A robot's battery stands on its chassis plate and is changed from the front. The tray locates it and anchors the rear end of a hold-down strap.

Datum: middle of the battery in plan, top of the plate; y points forward.

- Battery: 100 wide, 200 long, 110 mm high, 3.7 kg. It must slide out forward once the strap is off.
- The plate has M4 threads at (±40, -112) and (±16, 117). The front pair also holds the strap's foot, which is 56 mm wide and lies on the tray.
- The strap's rear end is a flat tongue 30 mm wide and 1.5 mm thick, pointing backward. Its top is 113.6 mm above the battery's base. Between battery and strap lies a 3 mm foam pad, squeezed by 0.9 mm.
- Knocks of 2 g, about 73 N, in any direction.
- 2,000 a year.

The battery needs guiding on both sides and stopping at the back, with nothing in its way at the front. One blank of 1.5 mm galvanised sheet, laser-cut and folded, gives all of it without welding or painting.

The sides fold up 22 mm and stand 0.5 mm off the battery: enough to steer it, low enough to slide past. The back is a 56 mm wide tab, also 0.5 mm clear, rising to 120 mm. Its 31 x 2.5 mm slot takes the strap's tongue. The slot's upper edge is at 115.1 mm, so the tongue bears on it when the battery jumps, and 5 mm of metal remains above.

Two feet reach back beside the tab to the rear threads. In front, the floor runs on as a flat tongue under the strap's foot, so the same two screws hold both pieces.

CAD program (FreeCAD, mm):

```python
"""Battery tray."""

import math
import FreeCAD as App
import Part
from FreeCAD import Vector

CLEAR = {3: 3.4, 4: 4.5, 5: 5.5, 6: 6.6, 8: 9}  # ISO 273, medium
BATTERY = (100, 200, 110)
SHEET_T = 1.5
PAD_T = 3
PAD_SQUEEZE = 0.9
STRAP_W, STRAP_END, STRAP_TONGUE, TRAY_H, TRAY_FOOT = 56, 126, (30, 12), 22, (18, 23)
TRAY_SIDE = BATTERY[0] / 2 + 0.5 + SHEET_T
STRAP_SCREWS, TRAY_SCREWS = [(-16, 117), (16, 117)], [(-40, -112), (40, -112)]  # from the battery's middle


def outline(rows):
    """The face within lines through rows (x, y, z), with an arc wherever a row gives a radius."""
    points, runs, edges = [Vector(*row[:3]) for row in rows], [], []
    for k, (row, here) in enumerate(zip(rows, points)):
        if len(row) < 4:
            runs.append([here])
            continue
        back, on = (points[k - 1] - here).normalize(), (points[(k + 1) % len(rows)] - here).normalize()
        half = back.getAngle(on) / 2
        reach, sag = row[3] / math.tan(half), row[3] / math.sin(half) - row[3]
        runs.append([here + back * reach, here + (back + on).normalize() * sag, here + on * reach])
    for k, run in enumerate(runs):
        if len(run) == 3:
            edges.append(Part.Arc(*run).toShape())
        edges.append(Part.makeLine(run[-1], runs[(k + 1) % len(runs)][0]))
    return Part.Face(Part.Wire(edges))


STRAP_LEG, STRAP_H = BATTERY[1] / 2 + 0.5, BATTERY[2] + PAD_T - PAD_SQUEEZE
TRAY_BACK = -STRAP_LEG - SHEET_T
TRAY_REAR = 2 * SHEET_T - BATTERY[1] / 2
TRAY_SLOT, TRAY_SLOT_TOP = (STRAP_TONGUE[0] + 1, SHEET_T + 1), STRAP_H + 2 * SHEET_T  # the strap's tongue hooks in here
TRAY_TOP = TRAY_SLOT_TOP + 5


def tray_tabs():
    """The tray's two rear feet and its front tongue."""
    width, length = TRAY_FOOT
    tabs = [Part.makeBox(width, length, SHEET_T, Vector(x - width / 2, TRAY_REAR - length, 0)) for x, _ in TRAY_SCREWS]
    tabs.append(Part.makeBox(STRAP_W, STRAP_END, SHEET_T, Vector(-STRAP_W / 2, 0, 0)))
    return tabs


side, bend = TRAY_SIDE, 2 * SHEET_T
inner_side, inner_bend = side - SHEET_T, bend - SHEET_T
channel = outline([
    (-side, TRAY_REAR, TRAY_H),
    (-side, TRAY_REAR, 0, bend),
    (side, TRAY_REAR, 0, bend),
    (side, TRAY_REAR, TRAY_H),
    (inner_side, TRAY_REAR, TRAY_H),
    (inner_side, TRAY_REAR, SHEET_T, inner_bend),
    (-inner_side, TRAY_REAR, SHEET_T, inner_bend),
    (-inner_side, TRAY_REAR, TRAY_H),
]).extrude(Vector(0, BATTERY[1] / 2 - TRAY_REAR, 0))
back = outline([
    (-STRAP_W / 2, TRAY_BACK, TRAY_TOP),
    (-STRAP_W / 2, TRAY_BACK, 0, bend),
    (-STRAP_W / 2, 0, 0),
    (-STRAP_W / 2, 0, SHEET_T),
    (-STRAP_W / 2, TRAY_BACK + SHEET_T, SHEET_T, inner_bend),
    (-STRAP_W / 2, TRAY_BACK + SHEET_T, TRAY_TOP),
]).extrude(Vector(STRAP_W, 0, 0))
tray = channel.multiFuse([back] + tray_tabs()).removeSplitter()

for x, y in TRAY_SCREWS + STRAP_SCREWS:
    tray = tray.cut(Part.makeCylinder(CLEAR[4] / 2, 3 * SHEET_T, Vector(x, y, -SHEET_T)))
slot = Part.makeBox(TRAY_SLOT[0], 4 * SHEET_T, TRAY_SLOT[1],
                    Vector(-TRAY_SLOT[0] / 2, TRAY_BACK - 2 * SHEET_T, TRAY_SLOT_TOP - TRAY_SLOT[1]))
tray = tray.cut(slot)

result = tray
Part.show(result)
```
